Pupils start, stop and reverse a solar model car by moving alligator clips. This part is what a clip grips; it brings the current from the panel.

The datum is the lower rear edge of the panel's backing board:

- A copper tab, 5 mm wide, hangs over the rear edge. Its outer face is 0.6 mm behind the edge, and it ends 0.4 mm above the underside. The part is soldered to it.
- The underside slopes down toward the nose at 16.5 degrees. It takes tape.
- The car's deck is 94 mm below the edge. A motor stands on it, up to 21 mm ahead of the edge.
- The clip is 4.4 mm wide, bites 5 mm and hangs plumb. Its sleeve ends 33 mm below the part's tip, and its wire needs 10 mm more above the deck.
- Current is 1 A. Clips are moved often.
- 20,000 a year.

Each clip change tugs at the part, and that pull must not reach the solder. So it doesn't hang straight from the edge: it laps the tab by 3 mm, turns under the board and runs 70 mm forward, where tape can hold it. The clip then also hangs well ahead of the motor.

Tinned copper ribbon, 5 x 0.15 mm, is a little wider than the clip's jaws and bends to shape without tooling of any size. The bend at the board's edge has a radius of 0.5 mm, since it doesn't move in use.

The other bend does move. A crease there would soon break, so the ribbon sweeps down on a radius of 6 mm, a strain of 0.075 / 6 = 1.3 %. The tail is 28 mm long from the corner and hangs plumb. Its tip is 46 mm above the deck, which leaves 13 mm under the clip's sleeve.

The model, in CadQuery:

```python
"""Panel lead. The origin is 4.2 above the brief's datum, square to the board; x runs rearward along the board, z up from it."""

from math import cos, radians, sin, tan
import cadquery as cq

BOARD = 4
SLOPE = 16.5
RIBBON_T = 0.15
RIBBON_R = 0.5
BUS_W = 5
LEAD_UNDER, LEAD_TAIL = 70, 28  # from the board's edge to the corner, and from there to the tip; the ribbon is 101 long in all, with the lap
LEAD_LAP = 3  # soldered over the output tab at the backing's edge, outside the laminate, so that a worn lead can be renewed
LEAD_SWEEP_R = 6  # no crease at the tail's root: a strain of 1.3 %
BACKSHEET_T = 0.1
FILM_T = 0.25
STRING_Z = BACKSHEET_T + FILM_T - RIBBON_T  # from the board's upper face up to the origin
SIN = sin(radians(SLOPE))
COS = cos(radians(SLOPE))
LEAD_BEND = (-LEAD_UNDER, -STRING_Z - BOARD - RIBBON_T / 2)
LEAD_TIP = (LEAD_BEND[0] - LEAD_TAIL * SIN, LEAD_BEND[1] - LEAD_TAIL * COS)  # the tail hangs plumb

HALF_T = RIBBON_T / 2
LAP_X = RIBBON_R + RIBBON_T
LAP_TOP = LEAD_BEND[1] + RIBBON_R + LEAD_LAP

# centres of the two bends; the radii are those of the middle line
LAP_C = (LAP_X - RIBBON_R, LEAD_BEND[1] + RIBBON_R)
SWEEP_C = (LEAD_BEND[0] + LEAD_SWEEP_R * tan(radians(90 - SLOPE) / 2), LEAD_BEND[1] - LEAD_SWEEP_R)


def tail_root(radius):
    """The point where the sweep's arc of this radius runs into the straight tail."""
    return (SWEEP_C[0] - radius * COS, SWEEP_C[1] + radius * SIN)


lead = (
    cq.Workplane("XZ")
    # under side, from the lap to the tip
    .moveTo(LAP_X + HALF_T, LAP_TOP)
    .lineTo(LAP_X + HALF_T, LAP_C[1])
    .tangentArcPoint((LAP_C[0], LEAD_BEND[1] - HALF_T), relative=False)
    .lineTo(SWEEP_C[0], LEAD_BEND[1] - HALF_T)
    .tangentArcPoint(tail_root(LEAD_SWEEP_R - HALF_T), relative=False)
    .lineTo(LEAD_TIP[0] + HALF_T * COS, LEAD_TIP[1] - HALF_T * SIN)
    # upper side, back to the lap
    .lineTo(LEAD_TIP[0] - HALF_T * COS, LEAD_TIP[1] + HALF_T * SIN)
    .lineTo(*tail_root(LEAD_SWEEP_R + HALF_T))
    .tangentArcPoint((SWEEP_C[0], LEAD_BEND[1] + HALF_T), relative=False)
    .lineTo(LAP_C[0], LEAD_BEND[1] + HALF_T)
    .tangentArcPoint((LAP_X - HALF_T, LAP_C[1]), relative=False)
    .lineTo(LAP_X - HALF_T, LAP_TOP)
    .close()
    .extrude(BUS_W / 2, both=True)
)

result = lead
```
